In the base of a leg exerciser a lead screw moves a carriage with up to 770 N, either way. This part holds the screw's driven end and one end of both guide rods.

Datum is the screw axis, 23 mm above the floor, seen on the face toward the carriage:
- two ball bearings 10 x 26 x 8, side by side, entering from this face; a 2 mm retainer plate has holes for M4 screws at ±20 across and ±7 up
- a 14 mm spacer leaves at the back, and a lock nut starts 23 mm behind the face
- guide rods 12 mm, at ±42 across, ends tapped M5
- floor: 5.5 mm holes at ±24, and a 4.2 mm dowel hole 12 mm to the right, all 11 mm behind the face
- two deck rails rest on top, 40 mm above the floor, each with an M4 screw at ±43, 11 mm behind the face; a leaning hand brings 250 N.

Dry, indoors. 300 a year.

Screw and rods must be parallel, so everything that sets their line is cut from one face in one set-up. I saw the block from 6061-T6 flat bar, 112 x 40 x 22 mm, and mill it.

The bearing seat is 26 mm and 16 deep for both bearings. A 20 mm hole goes on through, which leaves a shoulder 3 mm wide with 6 mm of metal behind it. The shoulder takes the thrust away from the carriage. The bearing's outer ring touches it only from about 22.6 to 25.4 mm: 770 N on some 105 mm² is about 7 MPa, little for 6061-T6. The retainer's four M4 threads take the other direction.

Each rod sits 8 mm deep, and an M5 screw through a 5.5 mm hole behind it pulls it home. M5 threads from below hold the block on the floor, and one 4 mm dowel fixes its place. Two M4 threads in the top take the deck rails. A 0.5 mm lead-in helps the bearings start.

The part in FreeCAD (millimetres):

```python
"""Bearing block."""

import FreeCAD as App
import Part
from FreeCAD import Vector

SIDES = (-1, 1)  # left, right, seen on the face toward the carriage
CLEAR = {2: 2.4, 3: 3.4, 4: 4.5, 5: 5.5, 6: 6.2}  # metric thread: its clearance hole
EDGE = 0.5  # lead-in of bores and ends

BASE_Z = 15
TRAY_T = 2
TRAY_Z = BASE_Z + TRAY_T
AXIS_Z, GUIDE_Y, GUIDE_D, SEAT_DEPTH = 40, 42, 12, 8
SUPPORT_W = 112
SUPPORT_H = 40
SUPPORT_SCREW_Y = 24
SUPPORT_DOWEL_D = 4
SUPPORT_DOWEL_Y = 12
SUPPORT_DOWEL_IN = 7
BLOCK_T = 22
BLOCK_CLEAR = 20
BEARING_D = 26
BEARING_W = 8
RETAINER_SCREWS = [(y, z) for y in (-20, 20) for z in (-7, 7)]  # the screws' heads stand clear of those that hold the lead screw's nut to the carriage
DECK_RAIL_Y = 43
DECK_RAIL_TAP = 9.2
SUPPORT_DOWN, SUPPORT_TAP = AXIS_Z - TRAY_Z, 13


def support_dowel(thickness):
    return Vector(SUPPORT_DOWEL_Y, -SUPPORT_DOWN, -thickness / 2)


def deck_rail_taps(thickness):
    return [Vector(s * DECK_RAIL_Y, SUPPORT_H - SUPPORT_DOWN, -thickness / 2) for s in SIDES]


def guide_support(thickness):
    """A block with the seats of both guide rods in its face at z = 0; the screw's axis is Z, and y is up."""
    block = Part.makeBox(SUPPORT_W, SUPPORT_H, thickness, Vector(-SUPPORT_W / 2, -SUPPORT_DOWN, -thickness))
    holes = []
    for s in SIDES:
        guide = Vector(s * GUIDE_Y, 0, 0)
        holes.append(Part.makeCylinder(CLEAR[5] / 2, thickness, guide, Vector(0, 0, -1)))
        holes.append(Part.makeCylinder(GUIDE_D / 2, SEAT_DEPTH, guide, Vector(0, 0, -1)))
        screw = Vector(s * SUPPORT_SCREW_Y, -SUPPORT_DOWN, -thickness / 2)
        holes.append(Part.makeCylinder(2.5, SUPPORT_TAP, screw, Vector(0, 1, 0)))
    holes.append(Part.makeCylinder(SUPPORT_DOWEL_D / 2, SUPPORT_DOWEL_IN + EDGE, support_dowel(thickness), Vector(0, 1, 0)))
    for tap in deck_rail_taps(thickness):
        holes.append(Part.makeCylinder(2, DECK_RAIL_TAP, tap, Vector(0, -1, 0)))
    for hole in holes:
        block = block.cut(hole)
    return block


RETAINER_TAP = 9

block = guide_support(BLOCK_T)
block = block.cut(Part.makeCylinder(BLOCK_CLEAR / 2, BLOCK_T, Vector(0, 0, 0), Vector(0, 0, -1)))
block = block.cut(Part.makeCylinder(BEARING_D / 2, 2 * BEARING_W, Vector(0, 0, 0), Vector(0, 0, -1)))
block = block.cut(Part.makeCone(BEARING_D / 2 + EDGE, BEARING_D / 2 - EDGE, 2 * EDGE, Vector(0, 0, 0), Vector(0, 0, -1)))
for y, z in RETAINER_SCREWS:
    block = block.cut(Part.makeCylinder(2, RETAINER_TAP, Vector(y, z, 0), Vector(0, 0, -1)))

result = block.removeSplitter()
Part.show(result)
```
